The thumb of a prosthetic hand hangs on an arm that a worm wheel swings. Two of these parts, one on each side, join the wheel's hub to that arm.

Datum: the hub's axis.

- Hub: ends in hexagons 7 mm across flats and 1.05 mm long, with 4.3 mm between the two parts.
- Arm: a 4.3 mm thick tongue between them, 10 mm wide, held by two 2.5 mm dowels, 12.5 mm from the axis along the arm and 5 mm apart across it.
- Torque: 4 N m for the pair.
- Swing: 80°, with the arm from 13° to 93° below the housing's forward line. This part must stop it 2° beyond each end, on the fixed housing: a roof 7.2 mm above the axis, and the back of a chin. The slot in which this part turns leaves only the chin's upper end in its way, which slopes from 2.3 mm below the axis and 7.3 mm behind it up to 1 mm below and 9 mm behind.
- Two magnets, 2 mm across and 1 mm thick, 5.3 mm from the axis and 60° apart, opposite the arm.
- Greased space; 400 a year.

There is only 1 mm of hub for each part, so it must be thin and hard: 1 mm stainless spring steel, laser-cut. The hexagon is then broached and the dowel holes are reamed, because a laser edge is too rough for a press fit.

Each cheek passes 2 N m. Bearing on half of every flat of the 7 mm hexagon, that is about 160 MPa, which the steel carries easily.

Round the hub the plate is a disc of 6.2 mm radius. A 10 mm wide arm runs from it to 15.8 mm, with 2 mm of steel beyond the dowel holes.

The stops are part of the outline, so they cost nothing extra. A horn meets the housing's roof at one end of the swing, and a heel meets its chin at the other. Two small lobes give the magnets' holes an edge. Both cheeks have these holes, so one pattern serves both sides, though only one carries magnets.

The part in FreeCAD (millimetres):

```python
"""Carrier cheek."""

import math
import FreeCAD as App
import Part
from FreeCAD import Vector

DOWEL_FIT = 0.02  # an m6 dowel's hole is reamed so much under size
LEAD_IN = 0.3
HUB_AF = 7
DOWEL_D = 2.5
DOWEL_HOLE = DOWEL_D - DOWEL_FIT
MAGNET_D, MAGNET_ORBIT, MAGNET_ANGLE, MAGNET_LOBE_R = 2, 5.3, 30, 1.8
HOUSING_W = 10
SLOT_ROOF = 7.2
STOP_MARGIN = 2
HORN = [(-3, 0), (-3, 5), (-4.9, SLOT_ROOF), (-8.4, SLOT_ROOF), (-10.5, 1.5)]
HEEL = [(2, 0), (1, -5.8), (8, -4.8), (8.5, -1.4), (7, -2.6), (5.8, 0)]
PLATE_T = 1
HUB_R = 6.2
GLUE_GAP = 0.05
SWING_RANGE = (-3, 77)
ROTATOR_RANGE = tuple(90 - end for end in reversed(SWING_RANGE))
CHEEK_DOWEL_R, CHEEK_DOWEL_SPAN, CHEEK_END = 12.5, 5, 15.8


def polar(r, angle):
    return r * math.cos(math.radians(angle)), r * math.sin(math.radians(angle))


def prism(points):
    corners = [Vector(x, y, 0) for x, y in points]
    return Part.Face(Part.makePolygon(corners + corners[:1])).extrude(Vector(0, 0, PLATE_T))


def round_corners(plate, radius):
    """Rounds all the upright edges of a plate."""
    return plate.makeFillet(radius, [e for e in plate.Edges if e.BoundBox.ZLength > PLATE_T / 2])


CHEEK_DOWELS = [(side * CHEEK_DOWEL_SPAN / 2, -CHEEK_DOWEL_R) for side in (-1, 1)]


def hexagon(across_flats):
    corner_r = across_flats / 2 / math.cos(math.radians(30))
    return prism([polar(corner_r, 60 * i) for i in range(6)])


MAGNETS = [polar(MAGNET_ORBIT, side * MAGNET_ANGLE) for side in (-1, 1)]  # over two flats of the hub's hexagon
MAGNET_HOLES = [(*at, MAGNET_D + GLUE_GAP) for at in MAGNETS]


def stop_lugs(ends):
    """Horn and heel on a plate that turns between these angles, and the lobes for its magnets."""
    lugs = []
    for lug, end, side in zip((HORN, HEEL), ends, (-1, 1)):
        plate = round_corners(prism(lug), LEAD_IN)
        lugs.append(plate.rotated(Vector(0, 0, 0), Vector(0, 0, 1), -end - side * STOP_MARGIN))
    for x, y in MAGNETS:
        lugs.append(Part.makeCylinder(MAGNET_LOBE_R, PLATE_T, Vector(x, y, 0)))
    return lugs


CHEEK_PINS = [(x, y) for y, x in CHEEK_DOWELS]
CHEEK_HOLES = [*((*at, DOWEL_HOLE) for at in CHEEK_PINS), *MAGNET_HOLES]

hub = Part.makeCylinder(HUB_R, PLATE_T)
tail = Part.makeBox(CHEEK_END, HOUSING_W, PLATE_T, Vector(-CHEEK_END, -HOUSING_W / 2, 0))
tail = round_corners(tail, 1.5)
piece = hub.multiFuse([tail, *stop_lugs(ROTATOR_RANGE)]).removeSplitter()

for x, y, d in CHEEK_HOLES:
    piece = piece.cut(Part.makeCylinder(d / 2, PLATE_T + 2, Vector(x, y, -1)))
piece = piece.cut(hexagon(HUB_AF))

result = piece.removeSplitter()
Part.show(result)
```
